Four of these carry the motors of a brick-built mini quadcopter out from its central frame, one at each corner, and the corners are mirror images in pairs; 80,000 are needed a year. Take the corner of the L as zero: 4.8 mm pins join it to the frame below at (16, 0) and (24, 0) and to a motor holder above at (0, 8) and (0, 16), a peg of the battery tray snaps in from above at (32, 0), and a button's guide limits it to X = 36. Pins have a 5.8 × 1.5 mm collar half sunk in either part and 5.3 mm lips that open 7 mm from the joint; layers are 7.8 mm thick on an 8 mm grid, and the rotor lifts with 0.3 N at (0, 27).

Mirrored corners would call for two parts, unless the beam is alike on both faces. I make it so: every hole has a counterbore at each end, and turning the beam over gives the other hand. One mould then makes all 80,000.

The legs have five and three holes, 39.4 and 23.4 mm long over their round ends and 7.4 mm wide. The long leg ends at 35.7 mm, just short of the guide.

At the nearest frame pin the lift bends the long leg with 0.3 × 16 = 4.8 N·mm and twists it with 0.3 × 27 = 8.1 N·mm. A section through a hole has a modulus of about 20 mm³, so it sees 0.24 MPa in bending. Its two sides, about 1.3 mm thick, have a torsion constant of about 9 mm⁴, so the twist adds 8.1 × 1.3 / 9 = 1.2 MPa of shear. Both are small for ABS, which yields at about 40 MPa. ABS is chosen for its steady size, since the holes must grip pins. The injection mould parts at half height, with 0.6° of draft to both faces. Pockets between the holes leave a 1 mm web and side walls of 1.1 mm, which saves mass and avoids sinks.

CAD program (CadQuery, mm):

```python
"""Angle beam. Beam of 3 x 5 holes about its corner hole, alike on both faces."""

import math
import cadquery as cq

DRAFT, BRICK_DRAFT = 1, 0.6
PITCH = 8
BEAM_W, BEAM_H = 7.4, 7.8
HOLE_D, CBORE_H = 4.85, 0.8
CBORE_D = 6  # 6.2 leaves a rim that won't fill
RELIEF_W, RELIEF_R, RELIEF_CORNER = 5.2, 3.45, 0.4
RELIEF_WEB = 1
LONG_HOLES = 5
SHORT_HOLES = 3


def lean(height, angle=DRAFT):
    return height * math.tan(math.radians(angle))


def relief():
    """The waisted pocket between two pin holes that lie along X."""
    return (
        cq.Sketch()
        .rect(PITCH / 2 + 0.2, RELIEF_W)
        .push([(-PITCH / 2, 0), (PITCH / 2, 0)])
        .circle(RELIEF_R, mode="s")
        .reset()
        .clean()
        .vertices(">Y or <Y")
        .fillet(RELIEF_CORNER)
        .reset()
    )


def relief_cores():
    """The pockets from both faces of a beam whose middle plane is z = 0."""
    return (
        cq.Workplane("XY", origin=(0, 0, BEAM_H / 2))
        .placeSketch(relief())
        .extrude(-(BEAM_H - RELIEF_WEB) / 2, taper=BRICK_DRAFT)
        .mirror("XY", union=True)
    )


def half_hole():
    """Half of the standard pin hole, from its waist at z = 0 up to its counterbore."""
    floor = BEAM_H / 2 - CBORE_H
    return (
        cq.Workplane("XZ")
        .polyline([
            (0, 0),
            (HOLE_D / 2, 0),
            (HOLE_D / 2 + lean(floor, BRICK_DRAFT), floor),
            (CBORE_D / 2 - lean(CBORE_H), floor),
            (CBORE_D / 2, BEAM_H / 2),
            (0, BEAM_H / 2),
        ])
        .close()
        .revolve(360, (0, 0, 0), (0, 1, 0))
    )


def pin_hole():
    return half_hole().mirror("XY", union=True)


hole, cores = pin_hole(), relief_cores()
long_leg, short_leg = (LONG_HOLES - 1) * PITCH, (SHORT_HOLES - 1) * PITCH
r = BEAM_W / 2
beam = (
    cq.Workplane("XY")
    .moveTo(0, -r)
    .lineTo(long_leg, -r)
    .threePointArc((long_leg + r, 0), (long_leg, r))
    .lineTo(r, r)
    .lineTo(r, short_leg)
    .threePointArc((0, short_leg + r), (-r, short_leg))
    .lineTo(-r, 0)
    .threePointArc((-r * math.sqrt(0.5), -r * math.sqrt(0.5)), (0, -r))
    .close()
    .extrude(BEAM_H / 2, both=True, taper=BRICK_DRAFT)
)
for x, y in [(k * PITCH, 0) for k in range(LONG_HOLES)] + [(0, k * PITCH) for k in range(1, SHORT_HOLES)]:
    beam = beam.cut(hole.translate((x, y, 0)))
for k in range(1, LONG_HOLES):
    beam = beam.cut(cores.translate(((k - 0.5) * PITCH, 0, 0)))
for k in range(1, SHORT_HOLES):
    beam = beam.cut(cores.rotate((0, 0, 0), (0, 0, 1), 90).translate((0, (k - 0.5) * PITCH, 0)))

result = beam
```
